Please design the bracket that carries a gearmotor and the inner bearing of a wheel axle, side by side, so that their gears mesh at 24 mm centres. Zero is on the base plate, directly under the axle, at the bracket's outboard face; x runs toward the motor.

The axle is 20 mm up. Its bearing is 9 mm in diameter and 4 mm wide, with a 10.3 x 1 mm flange on the outboard side. The motor's axis is at x = 23.6, 15.8 mm up. Its 20 mm gearhead lies inboard and has an 8 mm pilot and two M2.5 threads, 15 mm apart on a level line. The base offers M3 screws from below at x = 4 and 29, and 3 mm dowels, 3 mm proud, at x = -3.5 and 22, all 9 mm inboard. A nozzle holder rests against the bracket's end at x = 36. Another motor begins at x = -11.6.

Stall torque is 0.26 N m; the bearing sees up to 20 N. Quantity: 24 a year.

Gear mesh decides this part: bearing seat and motor pilot have to keep their distance. Both are therefore bored in one wall in one set-up, and the foot's holes are made from the same zero.

Extruded aluminium angle, 30 x 15 x 2 mm, already has the wall and foot, so the bracket is sawn to 44 mm, from x = -8 to 36, and milled. The wall is trimmed to 27 mm, which leaves 2.5 mm above the bearing. Its seat is 8.99 mm for a press fit.

The foot points inboard, under the gearhead. Its 2 mm of aluminium holds too little M3 thread, so two clinch nuts in 4.2 mm holes take the screws from below. Dowel holes are 3.02 mm, a close slip fit, so the bracket lifts off and returns to the same place. Chamfers of 0.3 mm lead in the bearing, pilot and dowels.

CAD program (FreeCAD, mm):

```python
"""Motor bracket. Bearing seat and motor pilot lie in one wall. The foot points inward."""

import math
import FreeCAD as App
import Part
from FreeCAD import Vector

M25_CLEAR = 2.9
EDGE = 0.3  # lead-in chamfer
DOWEL_SLIP = 3.02
FLOOR_GAP = 4
DECK_T = 3
ANGLE_T = 2
BASE_TOP = FLOOR_GAP + DECK_T
TYRE_D = 54
AXLE_Z = TYRE_D / 2
ANGLE_FOOT = 15
PLATE_H = 27
PLATE_X = 36
BRACKET_Y = 15
BRACKET_FRONT = -8
BRACKET_SCREWS, CLINCH_HOLE = [(4, 8), (29, 8)], 4.2
BRACKET_DOWELS = [(-3.5, 8), (22, 8)]
BEARING_D = 9
BEARING_SEAT = BEARING_D - 0.01  # N7
PILOT_D = 8
MOTOR_SCREW_PITCH = 15
MODULE = 0.5
GEAR_TEETH = 56
PINION_TEETH = 40
CENTRES, MOTOR_DROP = MODULE * (GEAR_TEETH + PINION_TEETH) / 2, 10  # the motor lies 10 degrees below the axle
MOTOR_X = CENTRES * math.cos(math.radians(MOTOR_DROP))
MOTOR_Z = AXLE_Z - CENTRES * math.sin(math.radians(MOTOR_DROP))


def lead_in_hole(d, mouth, direction):
    """A through hole whose mouth is chamfered."""
    chamfer = Part.makeCone(d / 2 + EDGE, d / 2, EDGE, mouth, direction)
    bore = Part.makeCylinder(d / 2, ANGLE_T, mouth + direction * EDGE, direction)
    return chamfer.fuse(bore)


profile = Part.makePolygon([
    Vector(BRACKET_FRONT, 0, 0),
    Vector(BRACKET_FRONT, 0, PLATE_H),
    Vector(BRACKET_FRONT, -ANGLE_T, PLATE_H),
    Vector(BRACKET_FRONT, -ANGLE_T, ANGLE_T),
    Vector(BRACKET_FRONT, -ANGLE_FOOT, ANGLE_T),
    Vector(BRACKET_FRONT, -ANGLE_FOOT, 0),
    Vector(BRACKET_FRONT, 0, 0),
])
bracket = Part.Face(profile).extrude(Vector(PLATE_X - BRACKET_FRONT, 0, 0))

holes = []
for x, y in BRACKET_SCREWS:
    holes.append(Part.makeCylinder(CLINCH_HOLE / 2, ANGLE_T + 2, Vector(x, y - BRACKET_Y - ANGLE_T, -1)))
for x, y in BRACKET_DOWELS:
    holes.append(lead_in_hole(DOWEL_SLIP, Vector(x, y - BRACKET_Y - ANGLE_T, 0), Vector(0, 0, 1)))
holes.append(lead_in_hole(BEARING_SEAT, Vector(0, 0, AXLE_Z - BASE_TOP), Vector(0, -1, 0)))
motor = Vector(MOTOR_X, -ANGLE_T, MOTOR_Z - BASE_TOP)
holes.append(lead_in_hole(PILOT_D, motor, Vector(0, 1, 0)))  # H7
for dx in (-MOTOR_SCREW_PITCH / 2, MOTOR_SCREW_PITCH / 2):
    holes.append(Part.makeCylinder(M25_CLEAR / 2, ANGLE_T + 2, motor + Vector(dx, -1, 0), Vector(0, 1, 0)))

for hole in holes:
    bracket = bracket.cut(hole)

result = bracket.removeSplitter()
Part.show(result)
```
